Needed: 3,000 a year, two per gripper fork, each to guide a sprung holding pin and carry a guide roller on its outside. All places are distances from the fork's middle plane.
- The aluminium fork tip has a 15 H6 hole from 31.5 to 46.5 mm, open at both ends.
- Tool flanges pass at up to 23 mm.
- The pin has a 7.47 mm shank and an 8.27 mm body that starts at 28 mm, its inner stop. It slides 4.2 mm outward.
- A plug, M10 × 0.75, closes the outer end with its face at 60.5 mm. Its 9 mm skirt must be tightened against something at 48.2 mm.
- The roller's bush has a 15 mm bore and a flange that runs on the tip; with the roller it is 12 mm long. A 15 mm DIN 471 circlip keeps it on.
- Holders push outward with 92 N.
- Nothing beyond 70 mm. Coolant, chips, up to 50 °C.

Everything here is concentric, so I turn it from bar. The pin and the roller's bush both rub on it, so it is 42CrMo4, nitrided and then ground; nitriding moves the size little.

The 92 N acts outward, so the sleeve goes in from inside the fork and an 18 mm collar, 2.5 mm thick, bears on the tip. Behind it the seat is 15.03 mm, a press fit. The roller's journal beyond is 14.97 mm, so it passes through the tip's hole freely.

Inside, a 7.5 mm bore guides the shank and an 8.3 mm bore the body. The step between them at 28 mm is the pin's stop. A second step at 48.2 mm takes the plug's skirt.

The inner end is at 24 mm, 1 mm clear of the passing flange. The outer end is at 62 mm, just past the circlip's groove. Narrow reliefs at the seat's ends let the grinding wheel run out.

The model, in build123d:

```python
"""Pin sleeve."""

from build123d import *

BOSS_IN = 31.5
BOSS_OUT = 46.5
PLAY = 0.03
TIGHT = 0.03
EDGE = 0.5
PIN_D = 7.5
PIN_SHOULDER = 28
PIN_BACK = 44
PIN_STROKE = 4.2
SLEEVE_BORE = 8.3
SLEEVE_D, SLEEVE_NOSE, SLEEVE_END, COLLAR_D, COLLAR_T, NOSE_D, NOSE_ROOT_D = 15, 24, 62, 18, 2.5, 13, 15
RELIEF_D, RELIEF_W = 14.4, 0.9
PLUG_THREAD = 10
PLUG_CORE = 9.3
PLUG_TAPPED = 11
ROLLER_W = 11
BORE_EDGE = 0.3
SIDE_PLAY = 0.15
FLANGE_T = 1
ROLLER_AT = BOSS_OUT + SIDE_PLAY + FLANGE_T
CLIP_AT = ROLLER_AT + ROLLER_W + SIDE_PLAY
PLUG_TIP = PIN_BACK + PIN_STROKE
ROLLER_CLIP = dict(groove=14.3, t=1, lug=3.6, back=2.2, hole=1.7, wide=3.4, gap=3.3)
CLIP_PLAY = 0.1


def turned(*corners):
    """A round piece from its corners, each a diameter and a height."""
    with BuildPart() as piece:
        with BuildSketch(Plane.XZ):
            Polygon(*[(d / 2, z) for d, z in corners], align=None)
        revolve()
    return piece.part


def ring(outer, inner, length):
    return turned((inner, 0), (outer, 0), (outer, length), (inner, length))


COLLAR_AT = BOSS_IN - COLLAR_T
SLEEVE_FRONT = [(NOSE_D - 2 * EDGE, SLEEVE_NOSE), (NOSE_D, SLEEVE_NOSE + EDGE), (NOSE_ROOT_D, COLLAR_AT), (COLLAR_D - 4 * EDGE, COLLAR_AT), (COLLAR_D, COLLAR_AT + 2 * EDGE)]


def sleeve_shank(stock=0):
    """From the outer end to the collar: the roller's journal, a waist that leads in, and the seat that is pressed."""
    journal, seat = SLEEVE_D - PLAY + 2 * stock, SLEEVE_D + TIGHT + 2 * stock
    return [(SLEEVE_D - 2 * EDGE, SLEEVE_END), (journal, SLEEVE_END - EDGE - stock), (journal, BOSS_OUT),
            (RELIEF_D, BOSS_OUT - RELIEF_W), (seat, BOSS_OUT - 2 * RELIEF_W), (seat, BOSS_IN), (COLLAR_D, BOSS_IN)]


with BuildPart() as sleeve:
    add(turned((0, SLEEVE_NOSE), *SLEEVE_FRONT, *sleeve_shank()[::-1], (0, SLEEVE_END)))
    with Locations((0, 0, SLEEVE_END)):
        CounterBoreHole(PIN_D / 2, SLEEVE_BORE / 2, SLEEVE_END - PIN_SHOULDER)  # guides the pin at both ends
        Hole(PLUG_CORE / 2, SLEEVE_END - PLUG_TIP)  # the plug is tightened on its floor
        CounterSinkHole(PLUG_THREAD / 2, PLUG_THREAD / 2 + BORE_EDGE, PLUG_TAPPED, 90)
    with Locations((0, 0, BOSS_IN)):  # run-out for the grinding wheel
        add(ring(COLLAR_D, RELIEF_D, RELIEF_W), mode=Mode.SUBTRACT)
    with Locations((0, 0, CLIP_AT)):
        add(ring(COLLAR_D, ROLLER_CLIP["groove"], ROLLER_CLIP["t"] + CLIP_PLAY), mode=Mode.SUBTRACT)

result = sleeve.part
```
